The carrying handle of a portable console is a steel strip whose two ends are held on the case's front wall. This part covers and holds one end. Origin: middle of a 45 x 31 mm base plate's outer face; x away from the grip, z out from the wall.

1. The strip, 18 wide and 1.21 mm thick, lies on the base and enters from -x. Its slot, 7.4 mm wide, needs a pillar at x -1.5. Its end lies at x 6.3 and may slide to 10.3.
2. The grip's rubber end, 23 mm wide and up to 10 mm above the base, enters the same opening.
3. Wall and base, together 4.9 mm thick, have 4 mm holes at x -1.5 and 14, reached only from inside the case.
4. Worst load: 120 N outward from the strip, and 290 N towards the grip on the pillar.
5. Knocks and damp hands; no sharp edges.
6. Needed: 1,000 a year.

At 1,000 a year, one moulding can combine cover, pillar and screw bosses. PA6 with 30% glass carries the load: the strip bears on the pillar at 290/(7 x 1.21) = 34 MPa.

The cap is a shell with 2.2 mm walls, open towards the grip. Two 7 mm bosses stand over the wall's holes and take 3.5 mm tapping screws from inside the case; the first boss is also the strip's pillar. Their bores are 11.5 and 10.2 mm deep, which leaves about 2 mm of roof over each.

Two ribs, 1.3 mm thick, end 1.5 mm above the base and keep the strip down while letting it slide. When the handle is pulled, the strip lifts against the ribs' ends at x -10. The first screw then carries 120 x 24/15.5 = 186 N.

The outside has 1.5 degrees of draft, a slightly crowned top and rounded edges. The mouth's outer edge faces the hand on the grip, and left square it would miss the need for no sharp edges. It is therefore rounded to 1 mm, along the roof and down both sides, which leaves 1.2 mm of the wall's end flat.

CAD program (FreeCAD, mm):

```python
"""Anchor cap."""

from math import radians, tan
import FreeCAD as App
import Part
from FreeCAD import Vector

ANCHOR_L = 45
ANCHOR_W = 31
ANCHOR_H = 14
ANCHOR_WALL = 2.2
ANCHOR_CROWN = 350
ANCHOR_BOSSES, ANCHOR_BOSS_D = [-1.5, 14], 7  # the first is the strip's pillar
STRIP_T = 1.21
STRIP_W = 18


def anchor_body(wall):
    """The cap's outside, or the room inside it, which is open toward the grip."""
    half, lean = ANCHOR_L / 2, ANCHOR_H * tan(radians(1.5))
    width = ANCHOR_W / 2 - wall
    crown = Part.makeCylinder(
        ANCHOR_CROWN - wall,
        4 * ANCHOR_W,
        Vector(4 - half, -2 * ANCHOR_W, ANCHOR_H - ANCHOR_CROWN - 0.1),
        Vector(0, 1, 0),
    )
    points = [(-width, 0), (width, 0), (width - lean, ANCHOR_H), (lean - width, ANCHOR_H), (-width, 0)]
    outline = Part.makePolygon([Vector(-2 * ANCHOR_L, y, z) for y, z in points])
    flanks = Part.Face(outline).extrude(Vector(4 * ANCHOR_L, 0, 0))

    points = [
        (-half - wall, 0),
        (half - wall, 0),
        (half - wall - lean, ANCHOR_H),
        (lean - half - wall, ANCHOR_H),
        (-half - wall, 0),
    ]
    outline = Part.makePolygon([Vector(x, -ANCHOR_W, z) for x, z in points])
    body = Part.Face(outline).extrude(Vector(0, 2 * ANCHOR_W, 0)).common(crown)
    corner = Vector(half, 0, ANCHOR_H)
    edge = min(body.Edges, key=lambda e: (e.CenterOfMass - corner).Length)
    body = body.makeFillet(8 - wall, [edge]).common(flanks)
    edges = [
        e
        for e in body.Edges
        if abs(e.CenterOfMass.y) > 1 and e.CenterOfMass.z > 1 and e.CenterOfMass.x > 1 - half
    ]
    return body.makeFillet(2.8 - wall, edges)


spread = 2 * ANCHOR_H * tan(radians(0.6))
outlines = []
for z, length, width in (
    (STRIP_T + 0.3, 20, 1.3),
    (STRIP_T + 0.3 + ANCHOR_H, 20 + spread, 1.3 + spread),
):
    y = (STRIP_W - 3.5) / 2
    outlines.append(
        Part.makePolygon([
            Vector(-length / 2, y - width / 2, z),
            Vector(length / 2, y - width / 2, z),
            Vector(length / 2, y + width / 2, z),
            Vector(-length / 2, y + width / 2, z),
            Vector(-length / 2, y - width / 2, z),
        ])
    )
rib = Part.makeLoft(outlines, True, True)
inside = [rib, rib.mirror(Vector(0, 0, 0), Vector(0, 1, 0))]  # ribs that keep the strip down
for x in ANCHOR_BOSSES:
    inside.append(Part.makeCone(ANCHOR_BOSS_D / 2, ANCHOR_BOSS_D / 2 + 0.15, ANCHOR_H, Vector(x, 0, 0)))
inside = Part.makeCompound(inside).common(anchor_body(ANCHOR_WALL / 2))

# the mouth's outer edge is rounded too, as it faces the hand on the grip
outside = anchor_body(0)
mouth = [e for e in outside.Edges if e.CenterOfMass.z > 1 and e.CenterOfMass.x < 1 - ANCHOR_L / 2]
outside = outside.makeFillet(1, mouth)

cap = outside.cut(anchor_body(ANCHOR_WALL)).fuse(inside)
for x, depth in zip(ANCHOR_BOSSES, (11.5, 10.2)):
    cap = cap.cut(Part.makeCone(1.5, 1.35, depth, Vector(x, 0, 0)))

result = cap.removeSplitter()
Part.show(result)
```
